Wanted, 50,000 a year: the top of a wet-running steering servo, which closes the gear room and mounts the servo by four screws of up to 4 mm at 48.5 x 10 mm. Heights are from its seam, x from its middle. It holds a 10 x 2.5 mm bearing at x = -9.7 from 9.4 up, loaded to 430 N, and above it a 5.8 x 1 mm O-ring on a 5.99 mm shaft. Two bushes, 4.04 mm with 4.7 mm flanges, seat at 9.55, x = 0.7 and 8.95. A deck's spigot, 37.06 x 17.66 mm with round ends, enters 1.2 mm; four 2 mm thread-forming screws at (±17.2, ±7.2) reach 6.2. Outside the screws a 0.6 mm O-ring, stretched round the 37.9 x 17.9 mm deck in a gland 0.46 mm deep, seals against the seam face. Wheels of 8.4 mm radius at x = -9.7 (up to 6.7) and 6.9 mm at x = 0.7 (up to 9.0) turn inside. A lug 2.5 mm wide, 7.45 mm long from the shaft's axis and 6.7 to 9.1 high must stop 95 degrees either side of -x, against 460 N. An arm turns above 14.3.

Seats, stops, screw bosses and mounting tabs in one piece call for moulding, and the bearing load calls for glass-filled nylon. All inner features open downward, so the tool needs no side action.

- The hollow is 37 x 17.6 mm with round ends. That makes the spigot 0.06 mm tight and leaves solid corners for 1.7 mm screw pilots, 7 mm deep.
- The bearing seat is 9.94 mm, 0.06 mm tight. Above it a 7.6 mm bore squeezes the O-ring by 20%, under a 0.6 mm lip.
- The bush bosses have 1.8 mm walls and stand on a 1.2 mm spine with cross ribs, which take the tooth forces into the walls.
- Two blocks meet the lug face to face. At 460 N they see about 100 MPa, so they are a last resort.
- The tabs are 2.2 mm thick, with a rib each and 4.4 mm holes open to the ends.
- The boss ends at 13.8 mm, 0.5 mm under the arm.

The part in build123d (millimetres):

```python
"""Gear cover."""

from math import acos, cos, degrees, pi, radians, sin, tan
from typing import NamedTuple
from build123d import *

class Gear(NamedTuple):
    """Involute teeth, with the first tooth on +x."""
    module: float
    teeth: int
    shift: float
    pressure_angle: float = 20
    backlash: float = 0.02
    short: float = 0  # modules by which the tips are turned down, for a land of 0.4 modules

    @property
    def pitch_r(self):
        return self.module * self.teeth / 2

    @property
    def tip_r(self):
        return self.pitch_r + self.module * (1 + self.shift - self.short)

    @property
    def root_r(self):
        return self.pitch_r - self.module * (1.25 - self.shift)

    @property
    def base_r(self):
        return self.pitch_r * cos(radians(self.pressure_angle))

    @property
    def stub_r(self):
        """What is left of a pinion's teeth where they are turned down to enter its wheel."""
        return round(self.pitch_r + self.module * 0.5, 2)

    @property
    def pilot_d(self):
        """The drilled hole that a wheel's toothed hole is broached from."""
        return round(2 * self.root_r + 0.6 * self.module, 1)

    def half_tooth(self, r):
        """Half of a tooth's thickness at radius r, in degrees."""
        flank, there = radians(self.pressure_angle), acos(min(self.base_r / r, 1))
        thickness = self.module * (pi / 2 + 2 * self.shift * tan(flank)) - self.backlash
        return degrees(thickness / 2 / self.pitch_r + tan(flank) - flank - tan(there) + there)

    def point(self, tooth, side, r):
        return polar(r, 360 * tooth / self.teeth + side * self.half_tooth(r))


CASE_L = 40
CASE_W = 20
DRAFT = 0.6
LEAD_IN = 0.3
SCREW_X, SCREW_Y = 17.2, 7.2
SCREW_CLEAR_D, SCREW_PILOT_D, SCREW_PILOT_H = 2.2, 1.7, 7  # the pilot is 0.85 of the screw, as glass-filled nylon wants
SECOND_PINION, THIRD_WHEEL = Gear(0.3, 10, 0.45, short=0.15), Gear(0.3, 45, -0.45)
THIRD_PINION, OUTPUT_WHEEL = Gear(0.4, 11, 0.4, short=0.1), Gear(0.4, 41, -0.4)
OUTPUT_X = -9.7
CENTRE_X = OUTPUT_X + OUTPUT_WHEEL.pitch_r + THIRD_PINION.pitch_r
FAR_X = CENTRE_X + THIRD_WHEEL.pitch_r + SECOND_PINION.pitch_r
THIRD_T = 1.9
OUTPUT_T = 4
FIRST_PINION_L = 3
THIRD_PINION_L = 6.7
WHEEL_GAP = 0.4
END_PLAY = 0.25
BUSH_D = 4
FLANGE_T = 0.3
DECK_DEPTH, DECK_T = 3, 2
FLOOR_Z = DECK_T - DECK_DEPTH
FIRST_Z = FLOOR_Z + FLANGE_T
THIRD_Z = FIRST_Z + FIRST_PINION_L
TRAIN_TOP = THIRD_Z + THIRD_PINION_L
BUSH_Z = TRAIN_TOP + END_PLAY + FLANGE_T
OUTPUT_Z = TRAIN_TOP - THIRD_T - WHEEL_GAP - OUTPUT_T
TRAVEL = 180
OVERTRAVEL = 5
UPPER_D = 10
UPPER_W = 2.5
UPPER_Z = TRAIN_TOP + WHEEL_GAP
UPPER_SHOULDER = 0.3
RING_RELIEF = 0.2
SEAT_PRESS = 0.06
LUG_W = 2.5
LUG_GAP = 0.3
SHAFT_SEAL_D = 7.6
LIP_T = 0.6
LIP_HOLE_D = 6.3
LEDGE_H, ROOF_H, BOSS_H = 12.6, 13, 13.8
PEAK_FROM, PEAK_TO = -13.7, -3.4
LEDGE_LEAD_H, LEDGE_FAR_H, COVER_R = 9.8, 8, 1.5
ROOF_W, ROOF_FROM, ROOF_TO, BEVEL_FOOT, ROOF_DRAFT = 18.3, -19.4, 16.3, 19, 2.5
BOSS_D, SKIRT_D, SKIRT_H, BOSS_BLEND, EDGE_R = 14.4, 18.8, 10.4, 0.5, 0.25
TAB_SPAN, TAB_T, TAB_R = 54.5, 2.2, 1.8
MOUNT_X, MOUNT_Y, MOUNT_D, MOUNT_SLOT = 48.5, 10, 4.4, 2.6  # standard servo mounting pattern
RIB_L, RIB_H, RIB_T = 5.8, 2.5, 0.9
ROOM_L, ROOM_W, LOFT_W, ROOF_T = 37, 17.6, 15.6, 1.4
SEAT_WALL, BUSH_WALL, BUSH_HOLE_H, SPINE_T, STOP_T = 1.2, 1.8, 2.2, 1.2, 6.2
BOTTOM = (Align.CENTER, Align.CENTER, Align.MIN)


def polar(r, angle):
    return r * cos(radians(angle)), r * sin(radians(angle))


def level(z):
    return Plane.XY.offset(z)


def screw_places():
    return GridLocations(2 * SCREW_X, 2 * SCREW_Y, 2, 2)


def ledge_line(drop=0.0):
    """Side view of the cover's side walls: a peak beside the output, falling to both ends."""
    end = CASE_L / 2
    return [(-end, -1), (end, -1), (end, LEDGE_FAR_H - drop), (PEAK_TO, LEDGE_H - drop), (PEAK_FROM, LEDGE_H - drop), (-end, LEDGE_LEAD_H - drop)]


def roof_line(foot, wall=0.0):
    """Side view of the raised roof: a slope over the -x end, a steep bevel over the +x end."""
    fall = (LEDGE_H - LEDGE_LEAD_H) / (CASE_L / 2 + PEAK_FROM)
    bevel = (BEVEL_FOOT - ROOF_TO) / (ROOF_H - LEDGE_FAR_H)
    top, far, peak = ROOF_H - wall, ROOF_TO - 0.6 * wall, PEAK_FROM + 0.2 * wall
    return [(ROOF_FROM - 0.1, foot), (far + bevel * (top - foot), foot), (far, top), (peak, top), (ROOF_FROM, top - fall * (peak - ROOF_FROM))]


def gear_cover_skin():
    """The outside of the gear cover: walls, raised roof, boss, tabs and ribs."""
    roof_foot = LEDGE_FAR_H - 0.5
    with BuildPart(mode=Mode.PRIVATE) as walls:
        with BuildSketch():
            RectangleRounded(CASE_L, CASE_W, COVER_R)
        extrude(amount=ROOF_H, taper=DRAFT)
        with BuildSketch(Plane.XZ):
            Polygon(*ledge_line(), align=None)
        extrude(amount=CASE_W, both=True, mode=Mode.INTERSECT)
        ledges = walls.faces().filter_by(lambda f: f.normal_at().Z > 0.5)
        fillet([e for e in ledges.edges() if abs(e.center().Y) > 1 or abs(e.center().X) > CASE_L / 2 - 1], EDGE_R)
    with BuildPart(mode=Mode.PRIVATE) as roof:
        with BuildSketch(Plane.XZ):
            Polygon(*roof_line(roof_foot), align=None)
        extrude(amount=CASE_W, both=True)
        with BuildSketch(Plane.YZ):
            with Locations((0, ROOF_H)):
                Trapezoid(ROOF_W + 2 * ROOF_H * tan(radians(ROOF_DRAFT)), ROOF_H, 90 - ROOF_DRAFT, align=(Align.CENTER, Align.MAX))
        extrude(amount=CASE_L, both=True, mode=Mode.INTERSECT)
        fillet(roof.edges().filter_by(lambda e: abs(e.center().X) > ROOF_TO and abs(e.tangent_at().Z) > 0.7), 0.6)
        fillet(roof.edges().filter_by(lambda e: e.bounding_box().min.Z > LEDGE_LEAD_H), 0.2)
    with BuildPart(mode=Mode.PRIVATE) as tabs:
        with BuildSketch():
            RectangleRounded(TAB_SPAN, CASE_W, TAB_R)
        extrude(amount=TAB_T, taper=DRAFT)
        with BuildSketch():
            with GridLocations(MOUNT_X, MOUNT_Y, 2, 2):
                Circle(MOUNT_D / 2)
            with GridLocations(TAB_SPAN, MOUNT_Y, 2, 2):
                Rectangle(TAB_SPAN - MOUNT_X, MOUNT_SLOT)
        extrude(amount=TAB_T, mode=Mode.SUBTRACT)
        fillet(tabs.faces().sort_by(Axis.Z)[-1].edges(), EDGE_R)
    with BuildPart(mode=Mode.PRIVATE) as skin:
        add(roof.part)
        with BuildSketch(Plane.XZ.shift_origin((OUTPUT_X, 0, 0))) as boss:
            foot = (BOSS_D / 2 + 0.05, ROOF_H + EDGE_R)
            Polygon((0, SKIRT_H), (SKIRT_D / 2, SKIRT_H), foot, (BOSS_D / 2, BOSS_H), (0, BOSS_H), align=None)
            fillet(boss.vertices().group_by(Axis.Y)[-1].sort_by(Axis.X)[-1], 0.3)
            fillet(boss.vertices().sort_by_distance((*foot, 0))[0], BOSS_BLEND)
        revolve(axis=Axis((OUTPUT_X, 0, 0), (0, 0, 1)))
        add([walls.part, tabs.part])
        with BuildSketch(Plane.XZ):
            root = CASE_L / 2 - 0.2
            Polygon((root, TAB_T), (CASE_L / 2 + RIB_L, TAB_T), (root, TAB_T + RIB_H), align=None)
            mirror(about=Plane.YZ)
        extrude(amount=RIB_T / 2, both=True)
    return skin.part


def gear_room():
    """The hollow of the gear cover, before its seats and stops."""
    with BuildPart(mode=Mode.PRIVATE) as room:
        with BuildSketch():
            SlotOverall(ROOM_L, ROOM_W)
        extrude(amount=ROOF_H, taper=DRAFT)
        with BuildSketch(Plane.XZ):
            Polygon(*ledge_line(ROOF_T - 0.4), align=None)
        extrude(amount=CASE_W, both=True, mode=Mode.INTERSECT)
        with BuildSketch():
            SlotOverall(ROOM_L - ROOM_W + LOFT_W, LOFT_W)
        extrude(amount=ROOF_H, taper=DRAFT)
        with BuildSketch(Plane.XZ):
            Polygon(*roof_line(-1, ROOF_T), align=None)
        extrude(amount=CASE_W, both=True, mode=Mode.INTERSECT)
    return room.part


stop_z = OUTPUT_Z + OUTPUT_T + LUG_GAP
seat_top = UPPER_Z + UPPER_W
with BuildPart() as room:
    add(gear_room())
    # Seat of the upper bearing, and bosses of the axle bushes on a spine, with ribs that take the forces of teeth and stops
    with BuildSketch(level(UPPER_Z)):
        with Locations((OUTPUT_X, 0)):
            Circle(UPPER_D / 2 + SEAT_WALL)
    extrude(amount=ROOF_H - UPPER_Z, taper=-DRAFT, mode=Mode.SUBTRACT)
    with BuildSketch(level(BUSH_Z)):
        with Locations((CENTRE_X, 0), (FAR_X, 0)):
            Circle(BUSH_D / 2 + BUSH_WALL)
            Rectangle(SPINE_T, CASE_W)
        with Locations((OUTPUT_X, 0)):
            Rectangle(FAR_X - OUTPUT_X, SPINE_T, align=(Align.MIN, Align.CENTER))
        with Locations((OUTPUT_X + LUG_W, 0)):
            with GridLocations(0, UPPER_D + SPINE_T / 2, 1, 2):
                Rectangle(CENTRE_X - OUTPUT_X - LUG_W, SPINE_T, align=(Align.MIN, Align.CENTER))
    extrude(amount=ROOF_H - BUSH_Z, mode=Mode.SUBTRACT)
    # Two blocks that the stop lug meets, face to face, beyond the ends of travel
    with BuildSketch(level(stop_z)):
        with Locations(Location((OUTPUT_X, 0), 180 - TRAVEL / 2 - OVERTRAVEL)):
            with Locations((0, -LUG_W / 2)):
                Rectangle(CASE_W / 2, STOP_T, align=(Align.MIN, Align.MAX))
            Circle(UPPER_D / 2 + LEAD_IN + 0.05, mode=Mode.SUBTRACT)
        with Locations((CENTRE_X, 0)):
            Circle(THIRD_WHEEL.tip_r + WHEEL_GAP, mode=Mode.SUBTRACT)
        mirror(about=Plane.XZ)
    extrude(amount=ROOF_H - stop_z, taper=-DRAFT, mode=Mode.SUBTRACT)
with BuildPart() as cover:
    add(gear_cover_skin())
    add(room.part, mode=Mode.SUBTRACT)
    with BuildSketch(Plane.XZ.shift_origin((OUTPUT_X, 0, 0))):
        seat, relief, seal, lip = (UPPER_D - SEAT_PRESS) / 2, UPPER_D / 2 - UPPER_SHOULDER - 0.1, SHAFT_SEAL_D / 2, LIP_HOLE_D / 2
        Polygon((0, UPPER_Z), (seat + LEAD_IN, UPPER_Z), (seat, UPPER_Z + LEAD_IN), (seat, seat_top), (relief, seat_top), (relief, seat_top + RING_RELIEF),
                (seal, seat_top + RING_RELIEF), (seal, BOSS_H - LIP_T), (lip, BOSS_H - LIP_T), (lip, BOSS_H), (0, BOSS_H), align=None)
    revolve(axis=Axis((OUTPUT_X, 0, 0), (0, 0, 1)), mode=Mode.SUBTRACT)
    with Locations((CENTRE_X, 0, BUSH_Z), (FAR_X, 0, BUSH_Z)):
        Cylinder(BUSH_D / 2, BUSH_HOLE_H, align=BOTTOM, mode=Mode.SUBTRACT)
    with screw_places():
        Cylinder(SCREW_PILOT_D / 2, SCREW_PILOT_H, align=BOTTOM, mode=Mode.SUBTRACT)
        Cone(SCREW_CLEAR_D / 2, SCREW_PILOT_D / 2, 0.5, align=BOTTOM, mode=Mode.SUBTRACT)

result = cover.part
```
